A robot's shoulder and elbow are joined by a tube with an end fitting in each end; I need the tube. Wires pass through it.

Datum is the shoulder fitting's stop face. The elbow fitting's stop face is 417 mm further on. Both stop faces are 109 mm in outside diameter. From each, a spigot 102.5 mm across reaches 22 mm into the tube and is bonded there. A 4 mm dowel, 11 mm from each stop face, sets the fitting's angle; both dowels lie on one line along the tube.

At the shoulder end the tube carries up to 330 N m of bending, and about 40 N m of twist. The elbow's sag depends on this tube, and its weight loads the shoulder. A cloth sleeve is wrapped round the outside. We build 300 robots a year.

Sag asks for diameter and weight asks for a thin wall. The stop faces allow 108 mm outside, and drawn 6061-T6 tube with a 3 mm wall has a second moment of 1.36 x 10⁶ mm⁴. Under a steady 260 N m it tilts about 0.0012 rad over its length.

A drawn bore isn't true enough for a bonded joint. Each end is therefore bored to 102.6 mm over 22.5 mm, which leaves an even 0.05 mm for the adhesive and a 2.7 mm wall. This is the weakest section: 330 N m gives 14 MPa, or 43 MPa if the dowel hole trebles it. In the bond, 330 N m makes 1.8 MPa of shear over the 22 mm lap.

The tube is faced to 417 mm. Both 4 mm dowel holes are reamed in one jig, since any error between them would twist the elbow against the shoulder.

The part in CadQuery (millimetres):

```python
"""Upper tube. z runs from shoulder to elbow; the shoulder fitting's stop face, the brief's datum, lies at z = 20.5."""

from math import cos, radians, sin
import cadquery as cq

UPPER_ARM = 612
UPPER_TUBE_D, TUBE_WALL, TUBE_LAP = 108, 3, 22
LAP_WALL = 2.7
PIN_D = 4
TUBE_PIN_ANGLE = 60

LARGE = dict(port=89, band=11, cone=8)
MEDIUM = dict(port=70, band=8, cone=6)


def polar(r, angle, *z):
    return (r * cos(radians(angle)), r * sin(radians(angle)), *z)


def tube_start(s):
    return s["band"] + 1.5 + s["cone"]


def tube_span(first, second, distance):
    """Where a tube starts and ends, from the face of the first port."""
    return tube_start(first), distance - first["port"] - second["port"] - tube_start(second)


z0, z1 = tube_span(LARGE, MEDIUM, UPPER_ARM)
bore, seat, deep = UPPER_TUBE_D / 2 - TUBE_WALL, UPPER_TUBE_D / 2 - LAP_WALL, TUBE_LAP + 0.5

tube = (
    cq.Workplane("XY", origin=(0, 0, z0))
    .circle(UPPER_TUBE_D / 2)
    .circle(bore)
    .extrude(z1 - z0)
    .faces(">Z").workplane(origin=(0, 0, 0)).circle(seat).cutBlind(-deep)
    .faces("<Z").workplane(origin=(0, 0, 0)).circle(seat).cutBlind(-deep)
    .faces("<Z or >Z").edges(cq.selectors.RadiusNthSelector(0)).chamfer(0.5)
)

pin_plane = cq.Plane(
    origin=polar(UPPER_TUBE_D / 2, TUBE_PIN_ANGLE, 0),
    xDir=(0, 0, 1),
    normal=polar(-1, TUBE_PIN_ANGLE, 0),
)
tube_holes = (
    cq.Workplane(pin_plane)
    .pushPoints([(z0 + TUBE_LAP / 2, 0), (z1 - TUBE_LAP / 2, 0)])
    .circle(PIN_D / 2)
    .extrude(TUBE_WALL)
)

result = tube.cut(tube_holes)
```
